This gear turns a micro servo's horn and its angle sensor together, with 60 N mm at stall and 8 N sideways at a ball 10.85 mm above the gear's underside, the datum for all heights. An 8-tooth pinion 4.2 mm away (module 0.3, 25°, shift +0.1) drives it at 2.5:1 from −0.3 to 4.0; the sensor's 1.3 mm spindle enters to 4.25, with a flat 0.4 from its axis from 2.15 up, which faces the pinion at neutral, and must follow without play. Below, a steel gear 2.7 across runs on the spindle; it ends at −0.05 and takes a push on the horn. The cover has a ceiling at 4.95, a 3.84 bore from there to 5.65, and stops below the ceiling, 0.7 high, from radius 2.35 out to its wall at 3.4; their faces lie 112° either side of the direction away from the pinion and must end travel at 94° from neutral; the horn, from 5.9, has a 20-tooth socket 3.72 across and 2.35 deep, and a 1.4 mm screw. Greased, dry, 200,000 a year.

Gear, bearing journal, stop and horn drive must stay in line, so they are one injection moulding. PBT with 30% glass is stiff and bears about 130 MPa. The 20 teeth are 4 mm wide, which keeps the load to 20 N / (4 × 0.3) = 17 MPa before the tooth form, and an estimated 50 at the root.

- The 3.8 mm journal has 0.04 of play. A shoulder 4.5 across takes a pull on the horn, 0.05 under the ceiling, and the underside passes a push to the gear below.
- The lug is 36° wide, because 112 − 18 = 94°. It meets a stop over 0.9 × 0.65 mm with 21 N, or 37 MPa.
- The bore is six-sided and 0.02 under the spindle. A ramp turns the spindle's flat onto a key, where two ribs crush by 0.06 and leave the sensor no play.
- The spline is 3.7 across, smaller than the journal, so the cover passes over it. A 1.2 mm pilot takes the horn screw.

CAD program (CadQuery, mm):

```python
"""Output gear. At neutral its stop lug points to -X, away from the pinion.
z = 0 is its underside; DECK, TURRET_TOP, POT_TOP and the other places along Z named below count from the servo's base, 16.15 lower."""

from math import acos, cos, pi, radians, sin, tan
import cadquery as cq


class Stage:
    def __init__(self, module, pinion, wheel, shift, pinion_addendum, wheel_addendum):
        self.module = module
        self.pinion = pinion
        self.wheel = wheel
        self.shift = shift  # the wheel's shift is the pinion's negative
        self.pinion_addendum = pinion_addendum
        self.wheel_addendum = wheel_addendum


TURRET_TOP = 21.8
TURRET_ROOF = 0.7
BREAK = 0.1
GAP = 0.15
STAGES = [Stage(0.15, 10, 33, 0.4, 0.9, 1.15), Stage(0.15, 10, 43, 0.4, 0.9, 1.15), Stage(0.2, 10, 32, 0.5, 0.85, 1.2),
          Stage(0.2, 11, 31, 0.45, 0.9, 1.15), Stage(0.3, 8, 20, 0.1, 1, 0.9)]
PRESSURE_ANGLE, BACKLASH = 25, 0.02  # the two gears share the backlash
TIP_CLEARANCE = 0.25
ROOT_ROUND = 0.3
END_PLAY, WHEEL_GAP = 0.1, 0.3
DECK, PAD_HIGH = 12.6, 0.25  # the floor of the gear room, and its thrust pads
GEAR2_Z, GEAR2_WHEEL = DECK + PAD_HIGH, 0.8
GEAR3_Z, GEAR3_WHEEL = GEAR2_Z + GEAR2_WHEEL + WHEEL_GAP, 0.8
GEAR4_Z, GEAR4_WHEEL = GEAR3_Z + GEAR3_WHEEL + WHEEL_GAP, 0.8
OUTPUT_Z, OUTPUT_WHEEL = GEAR4_Z + GEAR4_WHEEL + WHEEL_GAP, 4
GATE_R = 1.9
DIMPLE_D = 1
DIMPLE_DEEP = 0.15
TURRET_CEILING = TURRET_TOP - TURRET_ROOF
JOURNAL_D, THRUST_D = 3.8, 4.5
SPLINE_TEETH = 20
SPLINE_TIP = 3.7
SPLINE_ROOT = 3.3
SPLINE_TOP = 24.4
SPLINE_LEAD_IN = 0.4
LUG_R = 3.25
LUG_ANGLE = 36
SPINDLE_PRESS, KEY_PLAY, KEY_RAMP, KEY_RIB_D, KEY_RIB_Y, KEY_CRUSH = 0.02, 0.04, 0.4, 0.3, 0.3, 0.06
POT_SPINDLE = 1.3
POT_TOP = 20.4
POT_SPINDLE_FLAT, POT_FLAT_Z = 0.4, 18.3  # the flat starts inside the output gear, and faces +X at the middle of the track
TIP_ROOM = 0.6
HORN_SCREW_D = 1.4
HORN_SCREW_LONG = 3.5
HORN_SCREW_PILOT = 1.2
HORN_Z = 22.05
HORN_WEB = 0.6


def polar(r, angle):
    return r * cos(angle), r * sin(angle)


def tip_radius(stage, pinion):
    return stage.module * (stage.pinion / 2 + stage.pinion_addendum + stage.shift if pinion else stage.wheel / 2 + stage.wheel_addendum - stage.shift)


def gear_outline(stage, pinion):
    """Involute teeth with round roots, the first tooth on +X. Inside the base circle the flanks are radial."""
    m, teeth, shift = (stage.module, stage.pinion, stage.shift) if pinion else (stage.module, stage.wheel, -stage.shift)
    alpha = radians(PRESSURE_ANGLE)
    base, tip = m * teeth / 2 * cos(alpha), tip_radius(stage, pinion)
    root = m * (stage.pinion + stage.wheel) / 2 - tip_radius(stage, not pinion) - TIP_CLEARANCE * m
    foot = root + ROOT_ROUND * m

    def half_tooth(r):
        roll = acos(min(base / r, 1))
        return (pi / 2 + 2 * shift * tan(alpha) - BACKLASH / m / 2) / teeth + tan(alpha) - alpha - tan(roll) + roll

    radii = [foot + (tip - foot) * k / 9 for k in range(10)]
    outline = cq.Workplane("XY")
    for k in range(teeth):
        middle, pitch = 2 * pi * k / teeth, 2 * pi / teeth
        rising = [polar(r, middle - half_tooth(r)) for r in radii]
        falling = [polar(r, middle + half_tooth(r)) for r in reversed(radii)]
        outline = (
            outline.spline(rising)
            .threePointArc(polar(tip, middle), falling[0])
            .spline(falling)
            .threePointArc(polar(root, middle + pitch / 2), polar(foot, middle + pitch - half_tooth(foot)))
        )
    return outline.close()


def end_chamfer(z, r, size):
    """The ring that a chamfer takes off an upper end of radius r at height z."""
    return (
        cq.Workplane("XZ")
        .polyline([(r - size, z), (r + BREAK, z), (r + BREAK, z - size - BREAK)])
        .close()
        .revolve(360, (0, 0), (0, 1))
    )


def spline_outline(z):
    """The serration that carries the horn."""
    pitch = 2 * pi / SPLINE_TEETH
    corners = ((SPLINE_ROOT, -0.4), (SPLINE_TIP, -0.1), (SPLINE_TIP, 0.1), (SPLINE_ROOT, 0.4))
    points = [polar(d / 2, (k + part) * pitch) for k in range(SPLINE_TEETH) for d, part in corners]
    return cq.Workplane("XY").workplane(offset=z).polyline(points).close()


def sector(r0, r1, start, end):
    """A piece of a ring between two angles in degrees."""
    angles = [radians(a) for a in (start, (start + end) / 2, end)]
    inner, outer = ([polar(r, a) for a in angles] for r in (r0, r1))
    return (
        cq.Workplane("XY")
        .moveTo(*inner[0])
        .threePointArc(inner[1], inner[2])
        .lineTo(*outer[2])
        .threePointArc(outer[1], outer[0])
        .close()
    )


def crush_rib(at, z0, z1, d):
    """A round rib from z0 up to z1, with a point to lead the part in."""
    return (
        cq.Workplane("XZ")
        .polyline([(0, z0), (d / 8, z0), (d / 2, z0 + d), (d / 2, z1), (0, z1)])
        .close()
        .revolve(360, (0, 0), (0, 1))
        .translate((*at, 0))
    )


thrust, top = TURRET_CEILING - END_PLAY / 2 - OUTPUT_Z, SPLINE_TOP - OUTPUT_Z
journal = HORN_Z - GAP - OUTPUT_Z
bore_end, key, key_start = POT_TOP + GAP - OUTPUT_Z, POT_SPINDLE_FLAT + KEY_PLAY, POT_FLAT_Z + GAP - OUTPUT_Z
gear = (
    gear_outline(STAGES[4], False).extrude(OUTPUT_WHEEL)
    .union(cq.Workplane("XY").circle(THRUST_D / 2).extrude(thrust))
    .union(sector(JOURNAL_D / 2, LUG_R, 180 - LUG_ANGLE / 2, 180 + LUG_ANGLE / 2).extrude(thrust))
    .union(cq.Workplane("XY").circle(JOURNAL_D / 2).extrude(journal))
    .union(spline_outline(journal).extrude(top - journal))
    .cut(end_chamfer(top, SPLINE_TIP / 2, SPLINE_LEAD_IN))
)

# the spindle's bore, and in it a ramp that turns the spindle's flat onto the key and its ribs
# the spindle crushes the flats of the six-sided bore into its corners, and doesn't stretch the boss
bore_d = POT_SPINDLE - SPINDLE_PRESS  # over the flats
gear = (
    gear.cut(cq.Workplane("XY").polygon(6, bore_d / cos(pi / 6)).extrude(bore_end))
    .cut(cq.Workplane(obj=cq.Solid.makeCone(bore_d / 2 + GAP, bore_d / 2 - BREAK, GAP + BREAK)))
    .union(
        cq.Workplane("XZ")
        .polyline([(POT_SPINDLE / 2 + BREAK, key_start), (POT_SPINDLE / 2 + BREAK, bore_end), (key, bore_end), (key, key_start + KEY_RAMP)])
        .close()
        .extrude(POT_SPINDLE / 2, both=True)
    )
)
for y in (-KEY_RIB_Y, KEY_RIB_Y):
    gear = gear.union(crush_rib((POT_SPINDLE_FLAT - KEY_CRUSH + KEY_RIB_D / 2, y), key_start + KEY_RAMP, bore_end, KEY_RIB_D))

gear = (
    gear.faces(">Z")
    .workplane(origin=(0, 0, top))
    .cskHole(HORN_SCREW_PILOT, HORN_SCREW_D, 90, depth=HORN_SCREW_LONG - HORN_WEB + TIP_ROOM)
)

# the hollow for the gate
dimple = cq.Solid.makeCone(DIMPLE_D / 2, DIMPLE_D / 2 - DIMPLE_DEEP, DIMPLE_DEEP, pnt=cq.Vector(GATE_R, 0, 0))
gear = gear.cut(cq.Workplane(obj=dimple))

result = gear
```
